To tune a drum, eight rods pull this ring down onto the drumhead. Heights are from the top face of the head's own ring, which is 406.4 mm inside, 419 mm outside and 9 mm high. The film leaves that face at 407 mm diameter, leans inward and lies flat 8.9 mm up. The rods have 5.5 mm threads and stand evenly on a 428 mm circle, each pulling 300 N through an 11 mm washer. The part may be drawn down 5 mm further as the film stretches, and must still stand above the film for sticks to strike its rim. Between the rods, 9 mm legs pass by on a 439 mm circle. Sweat and stick blows are constant. 5,000 are needed a year.

Sticks, sweat and eight separate pulls call for chromed steel. It is pressed from a flat ring of 1.6 mm sheet, so there is no weld, at the price of a large scrap middle.

The skirt is 421.8 mm inside and centres on the head's ring with 1.4 mm a side. A shoulder lies on the ring's top face. Above it the wall has a 409 mm bore and rises 17.1 mm from that face, which is 8.2 mm above the film and still 3.2 mm after 5 mm more draw-down. Its top is rolled 2.4 mm outward, so sticks meet a round edge.

Eight ears reach out to 221 mm radius. Their 6.5 mm holes give the rods 1 mm of play and leave 3.75 mm of metal outside. The ears' flanks slope, so the sheet can be drawn in the press. Between the ears the skirt is 425 mm across, 2.5 mm clear of the legs.

CAD program (CadQuery, mm):

```python
"""Hoop. z = 0 is the top of its shoulder and ears, 1.6 above the top face of the head's ring."""

from math import radians, sqrt, tan
import cadquery as cq

DRUM_R = 201.5
HOOP_T, HOOP_BEND = 1.6, 1.6
HOOP_R, LIP_R, SKIRT_R = 204.5, 208.5, 212.5
HOOP_UP, HOOP_DOWN = 15.5, 11.5
EAR_R, EAR_TIP, EAR_FLAT, EAR_ROOT, EAR_SLOPE, EAR_BLEND, EAR_HOLE = 221, 11, 14, 40, 50, 4, 6.5
ROD_OFF = 12.5  # from the drum's outer face, at DRUM_R, to the rod's axis
LUGS = 8
LUG_ANGLES = [360 / LUGS * (k + 0.5) for k in range(LUGS)]


def hoop_form(inset, height):
    """The solid within the hoop's outer face (inset 0) or inner face (inset HOOP_T): skirt, ear hoods and upper wall."""
    low, slope = -HOOP_DOWN - 3, radians(EAR_SLOPE)
    top = EAR_FLAT / 2 - inset * tan(slope / 2)
    foot = top + (-inset - low) / tan(slope)
    wall_r = HOOP_R + HOOP_T - inset

    form = cq.Workplane("XY", origin=(0, 0, low)).circle(SKIRT_R - inset).extrude(-inset - low)
    hood = (
        cq.Workplane("YZ", origin=(HOOP_R - 5, 0, 0))
        .polyline([(-foot, low), (foot, low), (top, -inset), (-top, -inset)])
        .close()
        .extrude(EAR_R - HOOP_R + 17)
    )
    for angle in LUG_ANGLES:
        form = form.union(hood.rotate((0, 0, 0), (0, 0, 1), angle))
    form = form.edges("%ELLIPSE").fillet(EAR_BLEND + inset)
    form = (
        form.faces(">Z")
        .edges()
        .filter(lambda e: e.Center().Length < EAR_R + 10)
        .fillet(HOOP_BEND + HOOP_T - inset)
    )

    wall = cq.Workplane("XY", origin=(0, 0, -inset)).circle(wall_r).extrude(height + inset)
    return (
        form.union(wall)
        .edges("%CIRCLE")
        .filter(lambda e: abs(e.radius() - wall_r) < 0.01 and e.Center().z < 1)
        .fillet(HOOP_BEND + inset)
    )


def pressed_hoop(height):
    """The hoop as it leaves the press, its upper wall still straight."""
    base = (0, 0, -HOOP_DOWN)
    depth = HOOP_DOWN + height
    plan = cq.Workplane("XY", origin=base).circle(SKIRT_R + 0.3).extrude(depth)
    ear = (
        cq.Workplane("XY", origin=base)
        .polyline([
            (SKIRT_R - 2, -EAR_ROOT / 2),
            (EAR_R, -EAR_TIP / 2),
            (EAR_R, EAR_TIP / 2),
            (SKIRT_R - 2, EAR_ROOT / 2),
        ])
        .close()
        .extrude(depth)
        .edges("|Z")
        .edges(">X")
        .fillet(2 * EAR_BLEND)
    )
    for angle in LUG_ANGLES:
        plan = plan.union(ear.rotate((0, 0, 0), (0, 0, 1), angle))
    holes = (
        cq.Workplane("XY", origin=base)
        .polarArray(DRUM_R + ROD_OFF, LUG_ANGLES[0], 360, LUGS)
        .circle(EAR_HOLE / 2)
        .extrude(depth)
    )
    return hoop_form(0, height).cut(hoop_form(HOOP_T, height)).intersect(plan.cut(holes))


curl = HOOP_UP - HOOP_BEND - HOOP_T
bend_x = HOOP_R + HOOP_T + HOOP_BEND
outer, inner = (HOOP_BEND + HOOP_T) * sqrt(0.5), HOOP_BEND * sqrt(0.5)

# the lip, rolled outward
lip = (
    cq.Workplane("XZ")
    .moveTo(HOOP_R, curl)
    .threePointArc((bend_x - outer, curl + outer), (bend_x, HOOP_UP))
    .lineTo(LIP_R, HOOP_UP)
    .lineTo(LIP_R, HOOP_UP - HOOP_T)
    .lineTo(bend_x, HOOP_UP - HOOP_T)
    .threePointArc((bend_x - inner, curl + inner), (HOOP_R + HOOP_T, curl))
    .close()
    .revolve(360, (0, 0, 0), (0, 1, 0))
)

result = pressed_hoop(curl).union(lip)
```
